- Closes the top of a sheet steel box that is let into a wall; cables enter through it.
- Datum: the box's mouth and its vertical centre line. The two sides have outer faces 376 mm apart. The back's outer face is 92 mm behind the mouth. All three end at one level.
- The plate joins all three and is earthed through the joint.
- A cover's spigot reaches 9 mm into the mouth, close under the plate.
- Terminal bars lie from 51 mm behind the mouth; cables must come in ahead of them.
- Entries for at least six M20 glands and one M32, opened by hand without drilling, closed until then.
- Dry, indoors.
- 50,000 a year.

The plate has to close three edges and give cables a choice of entries. It is 1 mm DC01 steel from a progressive die, spot welded and then powder coated.

It measures 378 x 93 mm outside, so its 10 mm laps fit over the box's sides and back. The bend takes 2 mm of each lap and leaves 8 mm flat for the welds. The corners are left open by 2 mm so that the laps fold without meeting.

Eight 20.5 mm knockouts sit at 30 mm pitch, 26 mm from the mouth. Two of 32.5 mm sit 150 mm either side of the middle, 34 mm from the mouth. The nearest edges start 15.75 mm in, which leaves 6.75 mm for gland nuts beside the spigot, and the farthest end at 50.3 mm, ahead of the bars. Each slug is cut round by a 1 mm slit and hangs on two 2 mm tabs, so it twists out.

CAD program (CadQuery, mm):

```python
"""Top plate, drawn upside down: z = 0 is its outer face, and on the box its laps point down. y runs back from the box's mouth."""

import cadquery as cq

T, BEND_R = 1, 1
BOX_W = 376
BOX_D = 92
LAP = 10  # wide enough for spot welds
SLIT, SLIT_R, SLUG_TAB = T, 0.4, 2  # the slugs are cut right through and twist out on two tabs
END_KNOCKS = [(x, 26, 20.5) for x in range(-105, 106, 30)] + [(x, 34, 32.5) for x in (-150, 150)]
TOP_PLATE = (BOX_W + 2 * T, BOX_D + T)


def slits(width):
    """The cut round a round slug."""
    return (
        cq.Workplane("XY")
        .circle(width / 2)
        .circle(width / 2 - SLIT)
        .extrude(T)
        .cut(cq.Workplane("XY").rect(SLUG_TAB, 2 * width).extrude(T))
        .edges("|Z")
        .filter(lambda e: abs(e.Center().x) < SLUG_TAB)
        .fillet(SLIT_R)
    )


def end_plate(length, depth):
    """Front edge at y = 0, with a lap folded up at each end and at the back."""
    corner = BEND_R + T
    ends = (
        cq.Workplane("XY")
        .box(length, depth - corner, LAP, centered=(True, False, False))
        .edges("|Y and <Z")
        .fillet(corner)
        .faces(">Z or |Y")
        .shell(-T)
    )
    back = (
        cq.Workplane("XY")
        .box(length - 2 * corner, depth, LAP, centered=(True, False, False))
        .faces(">Y")
        .edges("<Z")
        .fillet(corner)
        .faces(">Z or <Y or |X")
        .shell(-T)
    )
    plate = ends.union(back)
    for x, y, d in END_KNOCKS:
        plate = plate.cut(slits(d).translate((x, y, 0)))
    return plate


result = end_plate(*TOP_PLATE)
```
